Two of these hold the moving parts of a server drive tray: one is the handle's hinge, the other guides the sliding latch. That makes 400,000 a year. Each stands upright in a plastic housing. Measured up from the underside, the floor is 2.1 mm thick, the roof over the pins runs from 14.1 to 15.8 mm, and both have a 2.1 mm hole. From the top, the roof's hole is opened to 2.55 mm down to a height of 14.8 mm. A thin steel sheet later covers the hole at 15.8 mm. The bores that turn or slide on the pin are 2.2 mm wide. In the worst case, with a jammed drive, the handle's hub presses on the hinge with 330 N, spread from 2.3 to 9.7 mm up. The pin goes in from above and must not turn loose or rattle.

The jam load settles the material. The floor takes about 210 N of it, and the moment between floor and roof reaches roughly 740 N mm. In a 2 mm shank that is 940 MPa. Soft stainless would bend, so I use 420 and harden it, which takes its yield above 1,300 MPa.

At this size and number the pin is cut from wire and cold headed in one blow, which asks for a small head and no undercut. The head is 2.6 mm across and 0.9 mm long. Its knurl grips the 2.55 mm counterbore, so the pin needs neither a clip nor a thread.

With 15.4 mm of length and the head seated, the pin ends 0.3 mm above the underside and 0.1 mm below the covering sheet, which keeps it from backing out. A 0.2 mm lead at the tip helps it find the lower hole.

CAD program (OpenSCAD, mm):

```openscad
// Pin. Hardened; its knurled head is pressed home in the housing's roof, and a thin steel sheet covers it.
//
// z runs up from the pin's tip, which stands 0.3 mm above the housing's underside.
// The head's knurl is drawn smooth, at half its depth.

$fn = 96;

PIN_D = 2;
PIN_L = 15.4;
PIN_LEAD = 0.2;
HEAD_D = 2.6;
HEAD_L = 0.9;
PIN_PROFILE = [[0, 0], [PIN_D / 2 - PIN_LEAD, 0], [PIN_D / 2, PIN_LEAD], [PIN_D / 2, PIN_L - HEAD_L],
               [HEAD_D / 2, PIN_L - HEAD_L], [HEAD_D / 2, PIN_L], [0, PIN_L]];

module pin() {
    rotate_extrude()
        polygon(PIN_PROFILE);
}

pin();
```
